A cable tray runs beside a robot track, and this bracket carries it at each pair of legs, every 1,080 mm or less. It starts at a vertical steel plate, 180 mm wide, to which it is welded. The tray is 280 mm wide, rests on top of the bracket, and begins right at that plate. Its lower edges are bent to a 6 mm outer radius. A small upright plate is welded over the bracket's outer end, flush with the tray's outer wall. Tray, chain and cables weigh little; the real load is a fitter who steps in the tray, 1.5 kN at the far edge. Coolant drips on it, and it gets painted with the frame. We need 320 a year.

With 1.5 kN at 280 mm, the weld end takes 0.42 kN m. S235 square tube, 60 × 60 × 4, has a section modulus of about 14.5 cm³, so the stress is 29 MPa. The margin covers a jump.

A tube gives a flat top for the tray and a 60 mm square root that can be welded on all four sides, with 60 mm of plate to spare on either hand. It is sawn square to 280 mm, exactly the tray's width, so the end plate lands against the tray's wall. The welds across the top, at both ends, lie under the tray's bent edges: a fillet with 3 mm legs clears them, one with 4 mm would hold the tray off. Even with 3 mm all round, the root weld sees under 50 MPa.

Both ends are closed by welding. A 6 mm vent in the underside, at mid-length, releases the gas and faces away from dripping coolant.

CAD program (CadQuery, mm):

```python
"""Tray arm, along z about its middle; y is up."""

import cadquery as cq

TRAY_ARM = 60
TRAY_ARM_WALL = 4
VENT = 6  # lets the welding gas out of each closed tube
TRAY_W = 280


def tube(size, wall, length):
    """Square hollow section (EN 10219) along z, about its middle."""
    inner = size - 2 * wall
    outside = cq.Workplane("XY").box(size, size, length).edges("|Z").fillet(2 * wall)
    inside = cq.Workplane("XY").box(inner, inner, length).edges("|Z").fillet(wall)
    return outside.cut(inside)


vent = (
    cq.Workplane("XZ", origin=(0, -TRAY_ARM / 2, 0))
    .circle(VENT / 2)
    .extrude(-TRAY_ARM_WALL)
)

result = tube(TRAY_ARM, TRAY_ARM_WALL, TRAY_W).cut(vent)
```
